The impeller of a snow blower is driven by a V-belt pulley made as two equal halves, fixed together at the belt's mid-plane. Design the half.

Measured from the shaft's axis and that mid-plane:
- The hub between pulley and shaft is 32 mm in outside diameter.
- The belt is 16.5 mm wide at its back and 9.5 mm deep, and needs a 38° groove. Its back runs at 113 mm radius.
- When the drive is released, a flat brake shoe presses on the belt's back. It must not touch the pulley.
- Keep within 12 mm of the mid-plane on either side: a bolt's end stands 14 mm behind it, 32 mm above the axis.

The pulley turns at 1,145 rpm and passes 58 N·m, in a covered but damp space. With two in each machine, we need 6,000 halves a year.

Two equal dishes, back to back, make the whole groove from one set of press tools. I use 2 mm DC01 sheet, which draws easily. It is blanked, pressed and pierced, then welded to its twin and to the hub, and powder coated.

The web is flat out to about 89 mm radius, so the halves meet over a wide face. From there the rim leans away at 19°, and two rims give the 38° groove. The belt's inner edge runs at 103.5 mm radius, well outside the point where the rims meet, so the belt wedges on its sides and can't bottom.

The rim stops at 111 mm radius. The belt's back therefore stands 2 mm proud, and the brake shoe bears on rubber instead of a steel edge. A 6 mm inside bend radius is easy on the sheet. The 32.2 mm centre hole slips over the hub, and each half reaches just under 10 mm from the mid-plane.

The part in OpenSCAD (millimetres):

```openscad
// Pulley half.

$fn = 360;

HUB_D = 32;
SHEET = 2;
GROOVE_ANGLE = 19;
GROOVE_DEPTH = 2;

// 5L section; pitch radius
AUGER_BELT_LARGE = 110;
AUGER_BELT_W = 16.5;
AUGER_BELT_H = 9.5;
AUGER_BELT_TOP = 3;

r = 6;
BEND_STEPS = 12;

slope = tan(GROOVE_ANGLE);
lift = SHEET / 2 / cos(GROOVE_ANGLE);
outer = r + SHEET;

// The upper corners (r, z) of the belt's groove in the pulley.
depth = AUGER_BELT_H + GROOVE_DEPTH;
r1 = AUGER_BELT_LARGE + AUGER_BELT_TOP;
z1 = AUGER_BELT_W / 2;
r0 = r1 - depth;
z0 = z1 - depth * slope;

// The middle line of one half of the impeller pulley.
bore = HUB_D / 2 + 0.1;
corner = r0 - (z0 + lift - SHEET / 2) / slope;
rim = r1 - 2;
rim_z = z1 + lift - 2 * slope;

bend = corner - (r + SHEET / 2) * tan(GROOVE_ANGLE / 2);  // the bend's centre is at (bend, outer)

// The points of the bend at a radius, from the flat to the slope.
function bend_arc(radius) = [
    for (i = [0 : BEND_STEPS])
        let (a = GROOVE_ANGLE * i / BEND_STEPS)
        [bend + radius * sin(a), outer - radius * cos(a)]
];

module profile() {
    inner_arc = bend_arc(r);
    polygon(concat(
        [[bore, 0]],
        bend_arc(outer),
        [[rim, rim_z - lift], [rim, rim_z + lift]],
        [for (i = [BEND_STEPS : -1 : 0]) inner_arc[i]],
        [[bore, SHEET]]
    ));
}

module pulley_half() {
    rotate_extrude()
        profile();
}

pulley_half();
```
